While a station sucks a robot vacuum's dust bin empty at about 20 kPa, a valve in the bin's rear wall lets air in; during cleaning it stays shut. This piece holds and guides its poppet. Depth runs inward from the wall's outer face. The wall is 2 mm thick with a hole of 26.2 mm, and outside it there is room 30 mm across and 1.5 mm deep. The poppet's disc, 25.5 mm across, should seal at a depth of 14 mm and lift inward by 4.5 mm. Its 5 mm stem points outward and carries a washer at a depth of 2 mm. A spring of 9 mm outside and 7.9 mm inside diameter pushes that washer outward with 1.7 N at a length of 9.5 mm. Fine dust is everywhere, and 60,000 bins are built a year.

Seat, guide, spring rest and lift stop can all be one ABS moulding, with no slides.

A tube with a 1.4 mm wall goes through the bin's hole, and a flange 29 mm across is glued outside. The tube's inner end, at 14 mm, is the seat. Its opening of 22.7 mm sets the valve: 1.7 N on 405 mm² opens at about 4 kPa.

Three spokes, 1.6 mm thick, carry a hub with a 5.3 mm bore for the stem. The hub is at most 7.7 mm thick and keeps the spring straight. The spring rests on the spokes at 11.5 mm. The hub ends at 6.5 mm, where the washer meets it after exactly 4.5 mm.

That lift opens π x 22.7 x 4.5 = 321 mm², about as much as the spokes leave free, so more would gain nothing. At 20 kPa the poppet pulls with 8 N, and the spokes see at most 16 MPa.

The model, in FreeCAD:

```python
"""Valve cage."""

import FreeCAD as App
import Part
from FreeCAD import Vector
from math import radians, tan

BIN_VALVE_D = 26
BIN_VALVE_LIFT = 4.5

VALVE_SEAT, VALVE_SPRING_Z, STEM_D = 14, (2, 11.5), 5

r, (retainer, spider) = BIN_VALVE_D / 2, VALVE_SPRING_Z
hub_bottom, hub_top = retainer + BIN_VALVE_LIFT, VALVE_SEAT - 0.3
slope = tan(radians(0.5))

profile = [
    Vector(r - 1.4, 0, -1.1),
    Vector(r + 1.5, 0, -1.1),
    Vector(r + 1.5, 0, 0),
    Vector(r, 0, 0),
    Vector(r - 0.25, 0, VALVE_SEAT),
    Vector(r - 1.65, 0, VALVE_SEAT),
]
ring = Part.Face(Part.makePolygon(profile + profile[:1])).revolve(Vector(0, 0, 0), Vector(0, 0, 1), 360)

length = hub_top - hub_bottom
hub = Part.makeCone(7.7 / 2 - length * slope, 7.7 / 2, length, Vector(0, 0, hub_bottom))

spoke = Part.makeBox(r - 1 - 3, 1.6, hub_top - spider, Vector(3, -0.8, spider))
spokes = [spoke.rotated(Vector(0, 0, 0), Vector(0, 0, 1), angle) for angle in (0, 120, 240)]

length = VALVE_SEAT - hub_bottom
bore_r = (STEM_D + 0.3) / 2
bore = Part.makeCone(bore_r, bore_r + length * slope, length, Vector(0, 0, hub_bottom))

cage = ring.multiFuse([hub] + spokes).removeSplitter()
result = cage.cut(bore).removeSplitter()
Part.show(result)
```
